The first gear in a micro servo sits on the motor shaft and starts a 50:9 reduction. Measure from the motor's front face along its shaft, in mm.

- Shaft: 0.8 diameter, ending at 2.7, with six fine knurl ridges from 1.0 to 2.4.
- The motor's bush ends at 0.6. The shaft passes through a 3.53 diameter hole in a deck that ends at 1.2.
- Mating wheel: 50 teeth, module 0.176, 25° pressure angle, profile shifted inward by 0.45 module, 9.06 over tips, on a parallel axis 5.2 away. Its face runs from 1.4 to 2.1.
- Another wheel passes overhead at 3.5.
- Torque reaches 1.02 mN m at stall, in both directions; speed is about 20,000 rpm.
- It must not slip on the shaft, and the wheel is lowered into mesh from above.
- 1,000,000 a year, at very low cost.

Stall torque puts only 1.02 / 0.79 = 1.3 N on the teeth, so a PA6 moulding is strong enough, light and quiet at this speed.

The ratio and the 50-tooth wheel call for nine teeth. So few would be undercut, so I shift the profile outward by 0.45 module. The tips come to 2.04 mm, with 0.23 mm of rim left over the bore.

The bore is 0.79 mm, a light press on the plain shaft, and the knurl bites in to carry the torque. A 0.3 mm lead-in starts it straight.

The teeth are 1.5 mm long against a 0.7 mm wheel, so small height errors do not shorten the mesh. Their upper ends are chamfered to guide the wheel in. Below them a 2.6 × 0.5 mm collar gives the mould a place for its gate away from the teeth, and it turns freely in the deck's hole.

The part in build123d (millimetres):

```python
"""Motor pinion. Origin: on the shaft's axis at the collar's underside, 0.7 beyond the motor's front face; z runs toward the shaft's end.
PINION_Z and PINION_TOP count from the servo's base, 14.8 below the motor's front face."""

from math import acos, cos, pi, radians, sin, tan
from build123d import *

LIGHT_PRESS = 0.01
LEAD_IN, SMALL_LEAD_IN, EDGE_BREAK = 0.3, 0.2, 0.1  # the small ones are for thin walls, teeth and the ends of thin shafts
TEETH = [(9, 50), (10, 40), (10, 34), (8, 25)]  # pinion and wheel of each stage
OUTPUT_X, PIN_X = 5.3, -0.4
MOTOR_X, CENTRE_PLAY = -5.6, 0.02
CENTRES = [PIN_X - MOTOR_X] + 3 * [OUTPUT_X - PIN_X]
MODULES = [2 * (centres - CENTRE_PLAY) / sum(pair) for centres, pair in zip(CENTRES, TEETH)]  # 0.176, 0.23, 0.26, 0.34
PRESSURE_ANGLE, SHIFT = [25, 25, 27, 27], [0.45, 0.36, 0.3, 0.33]
PINION_ADDENDUM, WHEEL_ADDENDUM = [0.87, 0.92, 0.92, 0.87], [1.24, 1.11, 1.12, 1.14]
BACKLASH, TIP_ROOM, ROOT_ROUND = 0.1, 0.15, 0.35
PINION_Z, PINION_TOP, PINION_COLLAR_D, PINION_COLLAR_H = 15.5, 17.5, 2.6, 0.5
MOTOR_SHAFT_D = 0.8
UP = (Align.CENTER, Align.CENTER, Align.MIN)


def level(z, x=0):
    """A horizontal plane at height z, with its origin on the axis at x."""
    return Plane.XY.offset(z).shift_origin((x, 0, z))


def polar(radius, angle):
    return radius * cos(angle), radius * sin(angle)


def lead_in(diameter, size, facing):
    """The cone that chamfers the mouth of a hole at z = 0; facing is 1 if the mouth looks up, -1 if down."""
    with BuildPart() as cone:
        with BuildSketch(Plane.XZ):
            Polygon((0, 0), (diameter / 2 + size, 0), (diameter / 2 - size, -2 * facing * size), (0, -2 * facing * size), align=None)
        revolve(axis=Axis.Z)
    return cone.part


def tooth_lead_in(tip_radius):
    """The ring that chamfers the upper ends of a pinion's teeth at z = 0, so that its wheel slides into mesh."""
    with BuildPart() as ring:
        with BuildSketch(Plane.XZ):
            Polygon((tip_radius - SMALL_LEAD_IN, 0), (tip_radius + EDGE_BREAK, -SMALL_LEAD_IN - EDGE_BREAK), (tip_radius + EDGE_BREAK, 0), align=None)
        revolve(axis=Axis.Z)
    return ring.part


def tip_radius(stage, member):
    """Of that stage's pinion (member 0) or wheel (member 1)."""
    return MODULES[stage] * (TEETH[stage][member] / 2 + (PINION_ADDENDUM[stage] + SHIFT[stage], WHEEL_ADDENDUM[stage] - SHIFT[stage])[member])


def teeth(stage, member, first):
    """The outline of that stage's pinion or wheel, with involute flanks and round roots; the first tooth stands at that angle."""
    module, count, shift, alpha = MODULES[stage], TEETH[stage][member], (SHIFT[stage], -SHIFT[stage])[member], radians(PRESSURE_ANGLE[stage])
    base_r, tip_r = module * count / 2 * cos(alpha), tip_radius(stage, member)
    root_r = CENTRES[stage] - CENTRE_PLAY - tip_radius(stage, 1 - member) - module * TIP_ROOM
    foot_r = root_r + module * ROOT_ROUND
    start_r = max(base_r, foot_r)
    if start_r - foot_r < module / 10:
        foot_r = start_r

    def half_tooth(radius):
        angle = acos(min(base_r / radius, 1))
        return (pi / 2 + 2 * shift * tan(alpha) - BACKLASH / 2) / count + (tan(alpha) - alpha) - (tan(angle) - angle)

    flank = [start_r + (tip_r - start_r) * (k / 4) ** 1.5 for k in range(5)]
    step = 2 * pi / count
    with BuildSketch() as sketch:
        with BuildLine():
            for middle in (radians(first) + k * step for k in range(count)):
                rising, falling = ([polar(r, middle + side * half_tooth(r)) for r in flank] for side in (-1, 1))
                feet = [polar(foot_r, middle + turn) for turn in (-half_tooth(foot_r), half_tooth(foot_r), step - half_tooth(foot_r))]
                Spline(*rising)
                ThreePointArc(rising[-1], polar(tip_r, middle), falling[-1])
                Spline(*falling[::-1])
                if foot_r < start_r:
                    Line(feet[0], rising[0])
                    Line(falling[0], feet[1])
                ThreePointArc(feet[1], polar(root_r, middle + step / 2), feet[2])
        make_face()
    return sketch.sketch


def pinion(stage, facing):
    """That stage's pinion, with a tooth toward its wheel."""
    return teeth(stage, 0, facing)


with BuildPart() as gear:
    Cylinder(PINION_COLLAR_D / 2, PINION_COLLAR_H, align=UP)
    extrude(level(PINION_COLLAR_H) * pinion(0, 0), amount=PINION_TOP - PINION_Z - PINION_COLLAR_H)
    Cylinder((MOTOR_SHAFT_D - LIGHT_PRESS) / 2, PINION_TOP - PINION_Z, align=UP, mode=Mode.SUBTRACT)
    add(lead_in(MOTOR_SHAFT_D - LIGHT_PRESS, LEAD_IN, -1), mode=Mode.SUBTRACT)
    with Locations((0, 0, PINION_TOP - PINION_Z)):
        add(tooth_lead_in(tip_radius(0, 0)), mode=Mode.SUBTRACT)

result = gear.part
```
